- The moving, airtight wall of a small air pump that sweeps about 0.08 mL a turn.
- Datum: the floor of the rim's seat; the air chamber is on the positive side.
- Outer seat: a recess 17.2 mm across and 1.0 mm deep round a 14 mm opening. A flat plate closes it.
- Centre: a rod with a 6 mm shoulder, level with the datum at mid-stroke. A boss 3.6 mm across and 1.0 mm high stands on it, and a 6 mm disc clamps down to the boss.
- Motion: 0.5 mm each way, with ±2° of rocking, 100 times a second for up to 1.6 h a day.
- Pressure: up to 30 kPa.
- Room: the chamber narrows from 14 to 10 mm over 2.3 mm above the closing plate's face. Below the datum 4 mm is free.
- Air may be moist and carry ethanol vapour; 5 to 40 °C.
- 30,000 a year.

Both edges have to seal while the ring between them flexes 100 times a second. I mould it in EPDM, a rubber that takes moist air and ethanol.

- **Edges:** rim and hub are 1.25 mm thick in 1.0 mm gaps, so each is squeezed 20% and seals without glue. The rim is 16.8 mm across, which leaves 0.2 mm a side for the squeezed rubber.
- **Roll:** between the 6 mm hub and the 14 mm opening the web dips 0.8 mm away from the chamber. The dip makes it longer than the 4 mm it spans, so the stroke bends it more than it stretches it.
- **Web thickness:** 0.8 mm in the middle of the roll. Both roots are 1.1 mm high along the axis, but the web slopes so steeply there that only 0.74 mm is left square to its surface. As drawn it is thinnest where the clamped edges hold it and it bends hardest. Before the mould is cut, the dip must go from 0.8 to 0.5 mm: that gives 0.88 mm at the roots and still lays 4.3 mm of web over the 4 mm span.
- **Rest position:** hub and rim are moulded level. The rubber is then unstrained at mid-stroke and bends 0.5 mm each way instead of 1 mm one way.
- **Sweep:** with a mean diameter of 10 mm, 78.5 mm² x 1 mm = 0.08 mL.

The part in build123d (millimetres):

```python
"""Diaphragm."""

from build123d import *

CHAMBER_D = 14
PISTON_D = 6
PISTON_BOSS_D = 3.6
DIAPHRAGM_D = 16.8
DIAPHRAGM_THICK = 1.25
WEB_THICK = 0.8
ROLL_DEEP = 0.8

bore, hub, rim, edge, root = PISTON_BOSS_D / 2, PISTON_D / 2, CHAMBER_D / 2, DIAPHRAGM_D / 2, 1.4 * WEB_THICK
with BuildPart() as diaphragm:  # a thin roll between hub and rim, free of stress at mid-stroke
    with BuildSketch(Plane.XZ):
        with BuildLine():
            ThreePointArc((hub, 0), ((hub + rim) / 2, -ROLL_DEEP), (rim, 0))
            Polyline((rim, 0), (edge, 0), (edge, DIAPHRAGM_THICK), (rim + 0.2, DIAPHRAGM_THICK), (rim, root))
            ThreePointArc((rim, root), ((hub + rim) / 2, WEB_THICK - ROLL_DEEP), (hub, root))
            Polyline((hub, root), (hub - 0.2, DIAPHRAGM_THICK), (bore, DIAPHRAGM_THICK), (bore, 0), (hub, 0))
        make_face()
    revolve(axis=Axis.Z)

result = diaphragm.part
```
